- Job: the length of a walker's lower leg between knee block and foot.
- Datum: knee axis, z up, x outboard from the leg's centre line, front is -y.
- The knee block has an 11 mm square stem down to z = -27.8, its outboard front edge rounded to 2 mm. Above z = -8 its head stands out to x = 6.5 and y = -6.5, and should end up flush with this piece.
- The foot has the same stem from z = -48.2 down to its ankle at z = -68.
- Both stems take M3 screws from outboard at y = 1.5: z = -13 and -23, z = -53 and -63.
- A 10 mm square cross spacer takes an M3 screw from outboard at y = 1.5, z = -33. A tie takes one from the front at x = -1.5, z = -43.
- Bending toward the front: 780 N mm at a landing.
- Keep it light, since it swings. 80 a year, indoors.

Two square stems, a spacer from the side and a tie on the front all want flat faces at right angles. An angle gives both with one bend. It is 12 x 12 mm in 1 mm aluminium 5052-H32, so its outside lies flush with the knee's head.

Every fixing falls on a 10 mm pitch, 8 mm from the outside of the corner. I therefore cut six 3.2 mm holes in each flange, and the one left free in the side flange can take an extra weight. Laser cutting makes the holes at no tooling cost; one bend of 1.5 mm inside radius finishes the shape, and black anodising protects it.

The bar is 60 mm long and fills the space from knee head to ankle. Its top is square where it butts against the head, and its lower corners are rounded to 2 mm.

Where both flanges have a hole at the same height the section modulus is about 24 mm³, so 780 N mm gives about 33 MPa in simple bending, well below this alloy's yield.

CAD program (CadQuery, mm):

```python
"""Inner shank bar."""

import cadquery as cq

BLOCK = 11  # square section of tangs, knees and feet
HALF = BLOCK / 2
SHEET, BEND_R, FLANGE = 1, 1.5, 12
PITCH, BAR_HOLE, GAUGE = 10, 3.2, 8  # GAUGE: from the outside of the corner to a row of holes
BAR_END, BAR_END_R = 5, 2  # past the last hole; rounded corners
SHANK_HOLES = 6
SHANK_FIRST = 13
FACE = HALF + SHEET  # outside of a flange, from the leg's centre line
ROW = GAUGE - FACE  # a row of holes, off the centre line
SHANK_Z = [-SHANK_FIRST - k * PITCH for k in range(SHANK_HOLES)]
SHANK_TOP = SHANK_Z[0] + BAR_END  # of an inner shank bar

heights = SHANK_Z
top = SHANK_TOP
bottom = heights[-1] - BAR_END

inside = (
    cq.Workplane("XY", origin=(HALF - FLANGE, -HALF, bottom))
    .rect(FLANGE, FLANGE, centered=False)
    .extrude(top - bottom)
    .edges("|Z and >X and <Y")
    .fillet(BEND_R)
)
bar = (
    cq.Workplane("XY", origin=(FACE - FLANGE, -FACE, bottom))
    .rect(FLANGE, FLANGE, centered=False)
    .extrude(top - bottom)
    .edges("|Z and >X and <Y")
    .fillet(BEND_R + SHEET)
    .cut(inside)
)
bar = bar.edges("<Z").filter(lambda e: abs(e.Length() - SHEET) < 0.01).fillet(BAR_END_R)

side_holes = (
    cq.Workplane("YZ", origin=(FACE, 0, 0))
    .pushPoints([(ROW, z) for z in heights])
    .circle(BAR_HOLE / 2)
    .extrude(-SHEET)
)
front_holes = (
    cq.Workplane("XZ", origin=(0, -FACE, 0))
    .pushPoints([(-ROW, z) for z in heights])
    .circle(BAR_HOLE / 2)
    .extrude(-SHEET)
)

result = bar.cut(side_holes).cut(front_holes)
```
